A robot's nose has a hollow front of radius 329 mm, and this bumper must feel a touch anywhere across it. Measured from the middle of that front at its lower edge, it carries two magnets of 10 x 2 mm, 161 mm to either side and 9 mm up, each facing a sensor behind the nose's wall and about 6 mm clear of it; a push of 15 N must bring the nearer one 1 mm closer. A sprung slide holds it by a flat face 7 mm behind the datum, with two M4 screws 11 mm apart and 7.5 mm below it; the springs press with 7.8 N and gain 1.3 N per mm, and after 5.5 mm of travel the bumper must stop on a metal flat 4 mm behind the datum, reached through a notch 42 mm wide and 21 mm high. Side bumpers begin 200 mm from the middle; 100 a year, outdoors.

A push in the middle has to move the slide, and a push near an end has to bend that end. One curved leaf does both. It follows the nose at a 6 mm gap, is 4 mm thick and 35 mm high, and ends 187 mm from the middle, beyond the magnets and short of the side bumpers.

From pad to magnet about 148 mm of leaf is free. With 2,000 MPa for PETG its stiffness there is 3 x 2,000 x 187 / 148³ = 0.35 N per mm, so a light touch there is enough; just beside the pad it is to be tested. In the middle the springs ask 7.8 + 1.3 = 9.1 N for the first millimetre.

I print it lying on its lower edge, so the layers run along the leaf and bending doesn't pull them apart. A 40 mm pad passes the notch and meets the stop. The foot under it, 44 mm wide, has two 5 mm holes for heat-set inserts. The magnets sit in pockets 2.2 mm deep, just below the inner face.

The part in CadQuery (millimetres):

```python
"""Bow bumper. A leaf on a sprung slide: a push near the middle slides it back toward both its sensors, a push further out bends that half toward one.
The origin lies 15 mm below the brief's datum, level with the bumper's lower edge; the bow is turned by 45 degrees, so that its front faces midway between -x and +y."""

import math
import cadquery as cq

SWIVEL_X = -555
SWIVEL_Y = 204
NOSE_Z = 280
LOBE_R = 53
BAY_X = -549
BUMPER_Z = 265
BUMPER_H = 35
BUMPER_T = 4
BUMPER_GAP = 6
BOW_HALF = 187
PAD_W = 40
BOW_TRAVEL = 5.5
BOW_STOP_Y = -4
BOW_FOOT_Y = -7
YOKE_SCREW_X = 5.5
GUIDE = (44, 28)
ROD_Z = 272.5
HALL = (25, 11, 5)
BOW_HALL_ANGLE = 30
MAGNET_POCKET = (10.3, 2.2)


def polar(r, angle, centre=(0, 0)):
    return centre[0] + r * math.cos(math.radians(angle)), centre[1] + r * math.sin(math.radians(angle))


BAY_R = ((SWIVEL_X - BAY_X) ** 2 + SWIVEL_Y**2 - LOBE_R**2) / (2 * (LOBE_R - SWIVEL_X + BAY_X))  # radius of the nose's hollow front, which runs into a round corner at each side
BAY_CENTRE = (0, BAY_R)  # in a frame on the nose's edge whose y points outward
RAIL_Z = NOSE_Z + 6.35  # the sensors stand at this height, 6.35 over the nose's lower edge


def bumper_mount(width, foot_width, foot_top):
    """A bumper's pad, and its foot, in a frame on the nose's edge whose y points outward."""
    back = BOW_STOP_Y + BOW_TRAVEL
    front = BUMPER_GAP + 1
    pad = (
        cq.Workplane("XY", origin=(0, back, BUMPER_Z))
        .box(width, front - back, BUMPER_H, centered=(True, False, False))
        .edges("|Z and <Y")
        .fillet(2)
    )
    foot = (
        cq.Workplane("XY", origin=(0, BOW_FOOT_Y, BUMPER_Z))
        .box(foot_width, front - BOW_FOOT_Y, foot_top - BUMPER_Z, centered=(True, False, False))
        .edges("|Z and <Y")
        .fillet(1)
    )
    return pad.union(foot)


INSERT = (5, 6)
YOKE_SCREWS = [(side * YOKE_SCREW_X, ROD_Z) for side in (-1, 1)]

radius = BAY_R - BUMPER_GAP - BUMPER_T / 2
angle = math.degrees(math.asin(BOW_HALF / radius))
near, far = radius + BUMPER_T / 2, radius - BUMPER_T / 2

bow = (
    cq.Workplane("XY", origin=(0, 0, BUMPER_Z))
    .moveTo(*polar(near, -90 - angle, BAY_CENTRE))
    .threePointArc(polar(near, -90, BAY_CENTRE), polar(near, -90 + angle, BAY_CENTRE))
    .lineTo(*polar(far, -90 + angle, BAY_CENTRE))
    .threePointArc(polar(far, -90, BAY_CENTRE), polar(far, -90 - angle, BAY_CENTRE))
    .close()
    .extrude(BUMPER_H)
)

inserts = (
    cq.Workplane("XZ", origin=(0, BOW_FOOT_Y, 0))
    .pushPoints(YOKE_SCREWS)
    .circle(INSERT[0] / 2)
    .extrude(-(INSERT[1] + 3))
)

magnet_pocket = (
    cq.Workplane("XZ", origin=(0, BUMPER_GAP + MAGNET_POCKET[1], RAIL_Z + HALL[2] / 2))
    .circle(MAGNET_POCKET[0] / 2)
    .extrude(MAGNET_POCKET[1] + 1)
)

bumper = bow.union(bumper_mount(PAD_W, GUIDE[0], NOSE_Z - 1)).cut(inserts)
for side in (-1, 1):
    bumper = bumper.cut(magnet_pocket.rotate((*BAY_CENTRE, 0), (*BAY_CENTRE, 1), side * BOW_HALL_ANGLE))

# the bow lies across the printer's bed
result = bumper.translate((0, 0, -BUMPER_Z)).rotate((0, 0, 0), (0, 0, 1), 45)
```
